A robotic mower's blades spin under its belly. This part closes the space ahead of them against sticks and toes, while grass still passes below.

- Datum: the disc's vertical axis, with heights from the ground.
- The blades sweep a 90 mm radius and can be set from 25 to 60 mm high.
- The chassis underside is flat at 90 mm. It offers four blind holes for 3.5 mm screws: 131 mm ahead at ±48, and 58 mm ahead at ±85.
- Two casters swivel about points 202 mm ahead at ±90, each sweeping a 61 mm radius.
- Ahead of the casters the shell's skirt carries a comb, about 300 mm from the axis. Its teeth stand 25 mm apart and end 35 mm above the ground.
- If the mower grounds on a kerb, the guard may carry its whole weight, 80 N.
- Wet grass, stones and hosing; it comes off for cleaning.
- 30,000 a year.

Stones and kerbs will hit this part, so I choose unfilled PP, which gives before it cracks. It is moulded in one piece with 2.5 mm walls.

A curved wall of about 121 mm radius stands round the front of the disc, some 30 mm outside the blades. It rises to the chassis and closes the gap there. At its foot a flat deck runs forward at 52 mm, and stays short of the casters' sweep.

Thirteen ribs, 19 mm apart, hang 11 mm below the deck. At the deck they are about 3.4 mm thick in the middle and 1.2 mm at their ends, so grass parts round them.

The front screws sit deep in two hollow columns, which carry a grounding load straight up into the chassis. The rear ones hold two flat brackets at the top of the wall.

At cuts below 41 mm the blades run lower than the ribs, so the guard alone does not keep a toe away. At the lowest cut they run 16 mm lower. The skirt's comb, some 210 mm ahead of the blades, must stop a foot first, but teeth that end at 35 mm are still 10 mm above that cut. So I ask the skirt's designer to make them 15 mm longer: they then end 20 mm above the ground, 5 mm below the lowest blades. Before the mower is sold, this longer comb must keep a test foot off the blades at the 25 mm cut; if it fails, it must reach lower still.

CAD program (CadQuery, mm):

```python
"""Front guard. The disc's axis stands at x = -130, -x points ahead, and z is the height above the ground."""

import math
import cadquery as cq

SIDES = (-1, 1)
DRAFT = 1.0
LEAST_DRAFT = 0.6
THIN_WALL = 2.5
PASSAGE = 4.2
FLOOR = 90
FRONT_GUARD = [(-286, 0, 150), (-272, 68, 120), (-222, 130, 40), (-196, 130, 30), (-174, 114, 2)]
FRONT_GUARD_R, FRONT_GUARD_DECK, FRONT_GUARD_SCREWS = 121, 52, [(-261, 48), (-188, 85)]
FRONT_GUARD_PITCH, FRONT_GUARD_RIBS = 19, [(-284, -255), (-283, -254), (-279, -250), (-273, -243), (-264, -232), (-249, -212), (-233, -188)]  # from the middle outward: (from x, to x)
DISC_X = -130


def slope(degrees):
    return math.tan(math.radians(degrees))


def whole(half):
    """A symmetric outline from its half at y >= 0."""
    return [*half, *((x, -y, *rest) for x, y, *rest in reversed(half) if y)]


def paired(places):
    """Each place with its twin on the other side."""
    return [(x, side * y, *rest) for x, y, *rest in places for side in (SIDES if y else (1,))]


def outline(corners, z=0, grow=0):
    """A closed wire through corners (x, y) or (x, y, radius), moved outward by grow."""
    spots = [cq.Vector(c[0], c[1], z) for c in corners]
    hand = math.copysign(1, sum(a.cross(b).z for a, b in zip(spots, spots[1:] + spots[:1])))
    ways = [(b - a).normalized() for a, b in zip(spots, spots[1:] + spots[:1])]
    outs = [cq.Vector(w.y, -w.x, 0) * hand for w in ways]
    moved = [p + (outs[i - 1] + outs[i]) * (grow / (1 + outs[i - 1].dot(outs[i]))) for i, p in enumerate(spots)]
    bends = []
    for i, p in enumerate(moved):
        radius, turn = (*corners[i], 0)[2], math.atan2(ways[i - 1].cross(ways[i]).z, ways[i - 1].dot(ways[i]))
        if not radius or abs(turn) < 1e-3:
            bends.append([p])
            continue
        radius = max(radius + grow * hand * math.copysign(1, turn), 0.3)
        reach = min(radius * math.tan(abs(turn) / 2), 0.49 * (p - moved[i - 1]).Length, 0.49 * (moved[(i + 1) % len(moved)] - p).Length)
        middle = p + (ways[i] - ways[i - 1]).normalized() * (reach * math.tan(abs(turn) / 4))
        bends.append([p - ways[i - 1] * reach, middle, p + ways[i] * reach])
    edges = []
    for bend, following in zip(bends, bends[1:] + bends[:1]):
        if len(bend) == 3:
            edges.append(cq.Edge.makeThreePointArc(*bend))
        edges.append(cq.Edge.makeLine(bend[-1], following[0]))
    return cq.Wire.assembleEdges(edges)


def prism(corners, z0, z1, draft=DRAFT):
    """The outline stands at z0 and narrows by the draft toward z1; a negative draft widens it."""
    if not draft:
        return cq.Workplane(obj=cq.Solid.extrudeLinear(outline(corners, z0), [], cq.Vector(0, 0, z1 - z0)))
    ends = [outline(corners, z0), outline(corners, z1, -abs(z1 - z0) * slope(draft))]
    return cq.Workplane(obj=cq.Solid.makeLoft(ends, True))


def peg(x, y, d, z0, z1, draft=DRAFT):
    """A round boss or core pin, d across at z0, which narrows by the draft toward z1."""
    height = abs(z1 - z0)
    direction = cq.Vector(0, 0, math.copysign(1, z1 - z0))
    return cq.Workplane(obj=cq.Solid.makeCone(d / 2, d / 2 - height * slope(draft), height, cq.Vector(x, y, z0), direction))


def rib(a, b, thickness, z0, z1, draft=LEAST_DRAFT):
    """A straight rib from a to b, with its root at z0."""
    across = cq.Vector(a[1] - b[1], b[0] - a[0], 0).normalized() * (thickness / 2)
    return prism([(p[0] + s * across.x, p[1] + s * across.y) for p, s in ((a, 1), (b, 1), (b, -1), (a, -1))], z0, z1, draft)


def front_guard_outline():
    return whole([*FRONT_GUARD, (-170, 100, 1)])


def disc_room(wall):
    return peg(DISC_X, 0, 2 * (FRONT_GUARD_R + wall), 30, FLOOR, DRAFT)


deck = FRONT_GUARD_DECK
guard = (
    prism(front_guard_outline(), deck, deck + THIN_WALL)
    .union(disc_room(THIN_WALL).intersect(prism(front_guard_outline(), deck, FLOOR, DRAFT)))
    .cut(disc_room(0))
)

# two brackets and two columns carry it
x, y = FRONT_GUARD_SCREWS[1]
bracket = prism([(x + 7, y - 7, 3), (x + 7, y + 32), (x - 44, y - 7)], FLOOR - THIN_WALL, FLOOR, 0).intersect(disc_room(1))
bracket_rib = rib((x - 4, y + 4), (x - 14, y + 13), 2, FLOOR - 1, FLOOR - 14)
for part in (bracket, bracket_rib):
    guard = guard.union(part).union(part.mirror("XZ"))
for at in paired(FRONT_GUARD_SCREWS[:1]):
    guard = guard.union(peg(*at, 11, FLOOR, deck + 1, -DRAFT))


def lens(x0, x1, y, z, inset, t):
    return outline([(x0 + inset, y - 0.6), ((x0 + x1) / 2, y - t, 40), (x1 - inset, y - 0.6),
                    (x1 - inset, y + 0.6), ((x0 + x1) / 2, y + t, 40), (x0 + inset, y + 0.6)], z, -0.12 * bool(inset))


for x0, y, x1 in paired([(x0, k * FRONT_GUARD_PITCH, x1) for k, (x0, x1) in enumerate(FRONT_GUARD_RIBS)]):
    guard = guard.union(cq.Workplane(obj=cq.Solid.makeLoft([lens(x0, x1, y, deck, 0, 1.8), lens(x0, x1, y, deck - 11, 5, 1.2)], True)))

for at in paired(FRONT_GUARD_SCREWS[:1]):
    guard = guard.cut(peg(*at, 7.4, FLOOR - THIN_WALL, deck, -DRAFT))
guard = guard.cut(
    cq.Workplane("XY", origin=(0, 0, FLOOR - THIN_WALL))
    .pushPoints(paired(FRONT_GUARD_SCREWS))
    .circle(PASSAGE / 2)
    .extrude(THIN_WALL)
)

result = guard
```
